Ties a front upright to a rear one in the welded frame of a wheeled console.

- The uprights are square steel tubes, 20 × 20 × 1.5 mm, with their centres 130 mm apart.
- The rail meets both uprights square, on their facing sides, and the frame's outer faces should stay flush.
- Worst load: a shove on the console's head bends each end of the rail with about 6 N·m.
- The lowest rails also carry two cross tubes, 45 mm to either side of the rail's middle, with under 10 N on them.
- Indoors. The whole frame is coated after welding.
- Six go into each console, so 1,800 a year.

The gap between the uprights is 130 − 20 = 110 mm, which sets the length. I use the uprights' own tube, 20 × 20 × 1.5 mm in S235. The faces then come out flush, and the frame needs only one stock for both.

Strength isn't the issue: 6,000 N·mm on a section modulus of about 595 mm³, with the rounded corners allowed for, is 10 MPa. The wall is chosen for easy welding to the uprights, and it carries the cross tubes without trouble.

Both ends are sawn square, with no notching. The upright's flat is 15 mm wide between its rounded corners, so the rail's two side walls land on the rounding: the gap there is 0.2 mm at the wall's inside and 2.5 mm at its outside, and the weld fills it.

Once welded all round, the rail is a closed box, and hot air trapped in it would blow through the last of the weld. A 3 mm hole in the middle of the underside lets it out. It lies at mid-length, where this kind of bending is close to zero, and faces down, out of sight.

The model, in FreeCAD:

```python
"""Side rail."""

import FreeCAD as App
import Part
from FreeCAD import Vector

TUBE, TUBE_WALL, TUBE_R = 20, 1.5, 2.5
FRAME_Y = 65
VENT_HOLE = 3


def rounded_bar(length, width, depth, radius):
    bar = Part.makeBox(length, width, depth, Vector(-length / 2, -width / 2, -depth / 2))
    long_edges = [e for e in bar.Edges if abs(e.CenterOfMass.x) < 1e-6]
    return bar.makeFillet(radius, long_edges)


def tube(length, width=TUBE, depth=TUBE, wall=TUBE_WALL, radius=TUBE_R):
    outside = rounded_bar(length, width, depth, radius)
    inside = rounded_bar(length, width - 2 * wall, depth - 2 * wall, radius - wall)
    return outside.cut(inside)


SIDE_RAIL_L = 2 * FRAME_Y - TUBE

rail = tube(SIDE_RAIL_L)
vent = Part.makeCylinder(VENT_HOLE / 2, 2 * TUBE_WALL, Vector(0, 0, -TUBE / 2 - TUBE_WALL / 2))
rail = rail.cut(vent)  # vents it in welding

result = rail
Part.show(result)
```
